- Function: carry a microtome's specimen head and slide forward 28 mm in sub-micron steps, without turning.
- Runs greased in a honed 32 mm aluminium bore. Datum: its front face, retracted, 15 mm ahead of the bore's mouth.
- Two sprung 12 mm plungers with 90° wedge noses keep it from turning, 95 N each. One presses from below, 29 mm behind the datum, the other from above, 66 mm behind. They stay put while the cylinder moves forward.
- Front: the head is held by a central M5 screw and a 4 mm pin, 11 mm below the axis.
- Rear: a 30 mm nut on two M3 screws at ±10.5 mm. An 8 mm spindle reaches 33 mm in.
- A 6 mm limit pin stands in the top, 110 mm behind the datum.
- The bore is 142 mm deep; nuts and bearing need 36 mm of it.
- Load: 50 N upward, 95 mm ahead of the front face.
- Yearly need: 300.

The room allows 15 + 142 - 36 = 121 mm; I use 120, because length in the bore is what guides the head. At full feed 77 mm is still inside.

It is turned from 42CrMo4, milled, then hard chromed and ground to 31.96 mm, giving a hard, smooth surface against the aluminium with 0.04 mm of play.

The wedges need V-grooves of 90°, 3.5 mm deep. Each covers the 28 mm feed plus the plunger's 12 mm and 0.5 mm at each end: 41 mm, with run-outs beyond. The upper one ends about 3 mm short of the limit pin's hole, so the two do not break into each other.

The rear is bored 9 mm wide and 38 mm deep, which clears the spindle all round and by 5 mm at its tip. The pin holes are reamed 0.02 mm small for a press fit. Both ends are chamfered to enter the bore.

The model, in CadQuery:

```python
"""Feed cylinder. z runs to the rear and y up; the front face, the brief's datum, is at z = -285."""

import cadquery as cq

SIDES = (-1, 1)
PITCH = {3: 0.5, 4: 0.7, 5: 0.8, 6: 1, 8: 1.25}  # ISO 261 coarse
PLAY = 0.04
TIGHT = 0.02
FEED = 28
RAM_D = 32
RAM_X, FLAG_X, FLAG_D = (-285, -165), -175, 6
WEDGES = [(-256, -1), (-219, 1)]  # 95 N each; they tip the cylinder nose up, as the cut does, so that it never crosses its play
WEDGE_D = 12
GROOVE_R = 12.5
NUT_SCREWS = [(s * 10.5, 0) for s in SIDES]
HEAD_PIN_R = 11


def tap(work, places, d, depth):
    """A blind thread, with its core hole three pitches deeper."""
    work = work.pushPoints(places).hole(d, depth)
    return work.pushPoints(places).hole(round(d - PITCH[d], 1), depth + 3 * PITCH[d])


def groove_ends(x):
    return x - WEDGE_D / 2 - 0.5, x + FEED + WEDGE_D / 2 + 0.5


(z0, z1), depth = RAM_X, RAM_D / 2 - GROOVE_R
ram = (
    cq.Workplane("XY", origin=(0, 0, z0))
    .circle((RAM_D - PLAY) / 2)
    .extrude(z1 - z0)
    .edges("%CIRCLE")
    .chamfer(0.5)
)

for x, s in WEDGES:  # 90 degree grooves
    start, end = groove_ends(x)
    groove = (
        cq.Workplane("XY", origin=(0, 0, start))
        .polyline([(0, s * GROOVE_R), (depth, s * RAM_D / 2), (-depth, s * RAM_D / 2)])
        .close()
        .extrude(end - start)
    )
    for z, turn in ((start, 1), (end, -1)):  # half a cone beyond each end
        groove = groove.union(
            cq.Workplane("XY", origin=(0, 0, z))
            .polyline([(0, s * GROOVE_R), (depth, s * RAM_D / 2), (0, s * RAM_D / 2)])
            .close()
            .revolve(180, (0, 0, 0), (0, turn, 0))
        )
    ram = ram.cut(groove)

ram = ram.faces(">Z").workplane(origin=(0, 0, z1)).hole(9, 38)
ram = tap(ram, NUT_SCREWS, 3, 10)
ram = (
    ram.copyWorkplane(cq.Workplane("XZ", origin=(0, RAM_D / 2, FLAG_X)))
    .circle((FLAG_D - TIGHT) / 2)
    .cutBlind(7)
)
ram = tap(ram.faces("<Z").workplane(origin=(0, 0, z0)), [(0, 0)], 5, 13)
ram = (
    ram.copyWorkplane(cq.Workplane("XY", origin=(0, 0, z0)))
    .moveTo(0, -HEAD_PIN_R)
    .circle((4 - TIGHT) / 2)
    .cutBlind(7)
)

result = ram
```
